A small servo tilts a drone's camera, and this part holds it to the airframe. From the camera's middle on the tilt axis (x along the axis, y back, z up), the servo's case fills x 19.5 to 35, y -5 to 15 and z ±4.25, with an 8 mm turret on the axis that reaches x = 17.5, lugs from x = 21 to 22.2 that reach y = -9 and 19, screw holes in them at y = -7 and 17, and a lead from its rear at x = 32, z = 2.8, and the camera's frame turns through 180 degrees with its side at x = 15.4; a hexagonal standoff, 5.5 mm across flats, stands at (25, 44) under a cover whose underside is at z = 10, and a 6.5 mm boss at (25, 53.5) ends at z = 5 and takes a 2.9 mm tapping screw from below. Propeller blades pass above z = 14, a knock of 20 N along x can land 18 mm ahead of the axis, and we build 30,000 a year for outdoor use.

The knock acts 62 mm ahead of the standoff, so a sleeve alone would swing round. A 3 mm ear under the boss stops that, 9.5 mm behind, with 131 N on its screw. The sleeve, 10.4 mm across, butts against the cover and takes the upward push.

ASA stands sunlight and moulds cleanly. The servo drops into a pocket that is open at the top, so core and cavity form it. Only the lug screws' holes need a slide; they face the camera, where a driver reaches them before the camera's frame goes on.

The pocket begins at x = 16, which leaves 0.6 mm to the turning frame, and its top at z = 5 stays well under the blades. Its outer corners are rounded to 6.5 mm. Neck and thick walls are cored from below, with 2 mm left over the neck, to avoid sinks. A ramp at the rear lets the servo's lead out.

The model, in build123d:

```python
"""Servo bracket. A round-cornered pocket for the servo, close against the camera's frame, on a neck and a sleeve round the front left standoff. Behind the sleeve, a screw from below holds its ear to the cover and aims the camera."""

from math import radians, tan
from build123d import *

M3_CLEAR = 3.2
BODY_H = 14
FOOT_LIFT = 1
CORE_DRAFT = 1
PLATE_T = 1.52
COVER_RIM = 2.5
STANDOFF_L = 35
POST_BORE = 6.4
POST_SEAT_D = 10.4
Z_DECK = FOOT_LIFT + BODY_H
Z_POST = Z_DECK + PLATE_T
Z_COVER = Z_POST + STANDOFF_L
END_POST = (25, 100)
TILT_Y, TILT_Z = -144, Z_DECK + 24
PLAY = 0.2
FINE_DRAFT = 0.5
SERVO_X = (19.5, 35)
SERVO_Y = (-5, 15)
SERVO_T = 8.5
TURRET_D = 8
LUG_X, LUG_L, LUG_HOLES, LUG_PILOT, LUG_PILOT_L = (21, 22.2), 4, (-7, 17), 1.35, 5.5
POCKET_X, POCKET_Y, POCKET_Z, POCKET_R, POCKET_EDGE, SERVO_LEAD_X = (16, 40), (-10.5, 20.5), (-6, 5), 6.5, 2, 32
NECK_X, LEAD_IN = (18, 32), 0.6
EAR_W, EAR_T, EAR_DRAFT = 8.4, 3, 3
BRACKET_WALL, GROOVE_W, CORNER_CORE_D, CORNER_CORE, LUG_ACCESS = 2, 1.6, 3.6, (31.8, 18.4), 3.2  # the thick walls are hollow from below
HANGER = (END_POST[0], -90.5)
SIGNAL_LEAD_D = 0.9


def rounded(corners):
    """A face through (x, y, corner radius) points."""
    face = Face(Wire.make_polygon([c[:2] for c in corners]))
    for x, y, r in corners:
        if r:
            face = face.fillet_2d(r, [face.vertices().sort_by_distance((x, y, 0))[0]])
    return face if face.normal_at().Z > 0 else -face


def rod(d, start, way, length):
    return Solid.make_cylinder(d / 2, length, Plane(start, z_dir=way))


def turned(profile):
    """A solid of revolution about z through (diameter, z) points."""
    return Solid.revolve(Face(Wire.make_polygon([(d / 2, 0, z) for d, z in profile])), 360, Axis.Z)


def post_bore(foot, top, d, draft=0):
    """The bore of a sleeve that is pushed down over a standoff."""
    wide = d + 2 * (top - foot - LEAD_IN) * tan(radians(draft))
    return turned([(0, foot), (wide + 2 * LEAD_IN, foot), (wide, foot + LEAD_IN), (d, top), (0, top)])


def drafted(face, z, height, draft, edge=0):
    """A prism from the height z that narrows by the draft on its way up, or down if height is negative. With edge: its far end is rounded so."""
    face = face if face.normal_at().Z * height > 0 else -face
    prism = Solid.extrude_taper(Pos(0, 0, z) * face, (0, 0, height), draft)
    return prism.fillet(edge, prism.faces().sort_by(Axis.Z)[-1 if height > 0 else 0].edges()) if edge else prism


def peg(d, at, z, height, draft=CORE_DRAFT):
    """A round boss or core pin, d across at the height z."""
    return Solid.make_cone(d / 2, d / 2 - abs(height) * tan(radians(draft)), abs(height), Plane((*at, z), z_dir=(0, 0, height)))


def grown(face, by):
    """A face whose outline is moved out, or in if by is negative."""
    return Face(face.outer_wire().offset_2d(by))


def band(start, end, width):
    """A rectangle of the given width along the line from start to end."""
    start, end = Vector(start), Vector(end)
    side = (end - start).normalized().cross(Vector(0, 0, width / 2))
    return Face(Wire.make_polygon([start + side, end + side, end - side, start - side]))


BRACKET_POST = (END_POST[0], -END_POST[1] - TILT_Y)
BRACKET_SCREW = (HANGER[0], HANGER[1] - TILT_Y)
BRACKET_ROOF = Z_COVER - COVER_RIM - TILT_Z


def bracket_plan():
    """Pocket, neck and ear. It runs past the pocket's inner side, which is cut flat."""
    (x, y), end = BRACKET_POST, BRACKET_SCREW[1] + EAR_W / 2
    inner, (front, rear) = POCKET_X[0] - 3 * POCKET_EDGE, POCKET_Y
    return rounded([(inner, front, 3), (POCKET_X[1], front, POCKET_R), (POCKET_X[1], rear - 2, POCKET_R), (NECK_X[1], rear + 2, 4), (x + EAR_W / 2, y, 12),
                    (x + EAR_W / 2, end, 3), (x - EAR_W / 2, end, 3), (x - EAR_W / 2, y, 12), (NECK_X[0], rear, 2), (inner, rear, 3)])


def bracket_hollows():
    """What is cored from below: the neck, the pocket's thick walls, the sleeve and the room under the ear"""
    foot, height = POCKET_Z[0], POCKET_Z[1] - POCKET_Z[0] - BRACKET_WALL
    front, right, start = (POCKET_Y[0] + SERVO_Y[0] - PLAY) / 2, (POCKET_X[1] + SERVO_X[1] + PLAY) / 2, LUG_X[1] + LUG_PILOT_L + 1.5
    x, y = BRACKET_POST
    root, sleeve, waist = POCKET_Y[1] + 0.5, y - POST_SEAT_D / 2, EAR_W / 2 - BRACKET_WALL
    neck = rounded([(NECK_X[0] + BRACKET_WALL, root, 1.2), (NECK_X[1] - BRACKET_WALL - 0.5, root, 1.2), (x + waist + 0.5, sleeve, 1.2), (x - waist - 0.5, sleeve, 1.2)])
    bend, depth = POCKET_R - 2.5, height - 1
    groove = [Pos(0, 0, z) * rounded([(start + lean, front - half, 0), (right + half, front - half, bend + half), (right + half, SERVO_Y[1] - 1 - lean, 0), (right - half, SERVO_Y[1] - 1 - lean, 0),
                                      (right - half, front + half, bend - half), (start + lean, front + half, 0)]).outer_wire()
              for z, lean in ((foot, 0), (foot + depth, depth * tan(radians(CORE_DRAFT)))) for half in [GROOVE_W / 2 - lean]]
    with BuildSketch() as under_pilots:
        with Locations(*[(LUG_X[1] + 1 + LUG_PILOT_L / 2, y) for y in (front, SERVO_Y[0] + SERVO_Y[1] - front)]):
            SlotOverall(LUG_PILOT_L - 1.5, GROOVE_W)
    return [drafted(neck, foot, height, CORE_DRAFT, 0.7), Solid.make_loft(groove, ruled=True), *(drafted(slot, foot, -foot - BRACKET_WALL, CORE_DRAFT) for slot in under_pilots.faces()),
            peg(CORNER_CORE_D, CORNER_CORE, foot, depth - 1), Pos(*BRACKET_POST) * post_bore(foot, BRACKET_ROOF, POST_BORE, FINE_DRAFT),
            drafted(band((x, y + POST_SEAT_D / 2 + PLAY), (x, y + 3 * EAR_W), 2 * EAR_W), foot, POCKET_Z[1] - EAR_T - foot, EAR_DRAFT),
            rod(M3_CLEAR, (*BRACKET_SCREW, foot), (0, 0, 1), POCKET_Z[1] - foot)]


def lug_pins():
    """The driver's way to each lug screw, and the screw's pilot"""
    return [rod(LUG_ACCESS, (LUG_X[0], y, 0), (-1, 0, 0), LUG_X[0] - POCKET_X[0] + 1) + rod(LUG_PILOT, (LUG_X[0], y, 0), (1, 0, 0), LUG_X[1] - LUG_X[0] + LUG_PILOT_L) for y in LUG_HOLES]


foot, top, seat = POCKET_Z[0], POCKET_Z[1], -SERVO_T / 2
case_x, case_y = (SERVO_X[0] - PLAY, SERVO_X[1] + PLAY), (SERVO_Y[0] - PLAY, SERVO_Y[1] + PLAY)
lug_y, notch, lean = (case_y[0] - LUG_L, case_y[1] + LUG_L), TURRET_D / 2 + PLAY, top * tan(radians(FINE_DRAFT))
with BuildPart() as bracket:
    add(drafted(bracket_plan(), foot, top - foot, CORE_DRAFT, POCKET_EDGE))
    split(bisect_by=Plane((POCKET_X[0], 0, foot), z_dir=(1, 0, -tan(radians(FINE_DRAFT)))))
    add(peg(POST_SEAT_D, BRACKET_POST, foot, BRACKET_ROOF - foot, FINE_DRAFT))
    add(bracket_hollows(), mode=Mode.SUBTRACT)
    for (x0, x1), (y0, y1) in ((case_x, case_y), ((case_x[0], LUG_X[1]), lug_y)):  # the rooms have their sizes at the tilt axis
        add(drafted(grown(rounded([(x0, y0, 0.5), (x1, y0, 0.5), (x1, y1, 0.5), (x0, y1, 0.5)]), lean), top, seat - top, FINE_DRAFT), mode=Mode.SUBTRACT)
    with BuildSketch(Plane.YZ.offset(POCKET_X[0])):
        add(rounded([(-notch, -notch, notch - 0.5), (notch, -notch, notch - 0.5), (notch + PLAY, top, 0), (-notch - PLAY, top, 0)]))
    extrude(amount=SERVO_X[0] - POCKET_X[0], mode=Mode.SUBTRACT)
    with BuildSketch(Plane.YZ.offset(SERVO_LEAD_X)):  # a ramp for the servo's lead
        Polygon((SERVO_Y[1], 1.5), (POCKET_Y[1], top + 0.5), (SERVO_Y[1], top + 0.5), align=None)
    extrude(amount=2 * SIGNAL_LEAD_D, both=True, mode=Mode.SUBTRACT)
    add(lug_pins(), mode=Mode.SUBTRACT)

result = bracket.part
```
